Design a hatch for the side of a hollow robot arm. Through it the fitter draws in the motor cables, and once closed it also holds them in place.

The opening is about 75 × 47 mm, in a machined pad of 117 × 69 mm. Four M5 threads, 10 mm deep, lie at ±46 mm along and ±22 mm across from the opening's middle. On the inside, at the middle, the hatch carries an M6 threaded spacer, 10 mm across flats and 85 mm long, to which the cables are tied. They may tug at its end with 50 N as the arm swings. Keep dust and splashes out; sealant is allowed. The yearly need is 300.

The hatch is a lid with a side load: 50 N at the end of an 85 mm spacer puts 4.3 N m into its middle. I use 3 mm S235 plate. Half of it bends each end of the plate, which is 64 mm wide less the middle hole: about 25 MPa, more around the spacer's foot but still small for this steel.

It is laser-cut to 112 × 64 mm with 10 mm corners. That overlaps the opening by some 18 mm at the ends and 8 mm at the sides, for sealant, and stays inside the machined pad. Four 5.5 mm holes match the M5 threads.

A single 6.6 mm hole in the middle takes an M6 screw from outside into the spacer. So the spacer goes on at the bench, and the cables can be tied to it as the hatch goes in. Powder coat covers the whole plate after deburring.

The part in OpenSCAD (millimetres):

```openscad
// Cable hatch.

$fn = 96;
eps = 0.01;

COVER_SHEET = 3;
CLEAR_5 = 5.5;
CLEAR_6 = 6.6;
HATCH_SIZE = [112, 64];
HATCH_SCREWS = [for (u = [-46, 46], v = [-22, 22]) [u, v]];
HATCH_RADIUS = 10;


module centred(size, radius) {
    offset(r = radius)
        square([size[0] - 2 * radius, size[1] - 2 * radius], center = true);
}

module holes(points, d) {
    for (p = points)
        translate([p[0], p[1], -eps])
            cylinder(d = d, h = COVER_SHEET + 2 * eps);
}


difference() {
    linear_extrude(height = COVER_SHEET)
        centred(HATCH_SIZE, HATCH_RADIUS);
    holes(HATCH_SCREWS, CLEAR_5);
    holes([[0, 0]], CLEAR_6);
}
```
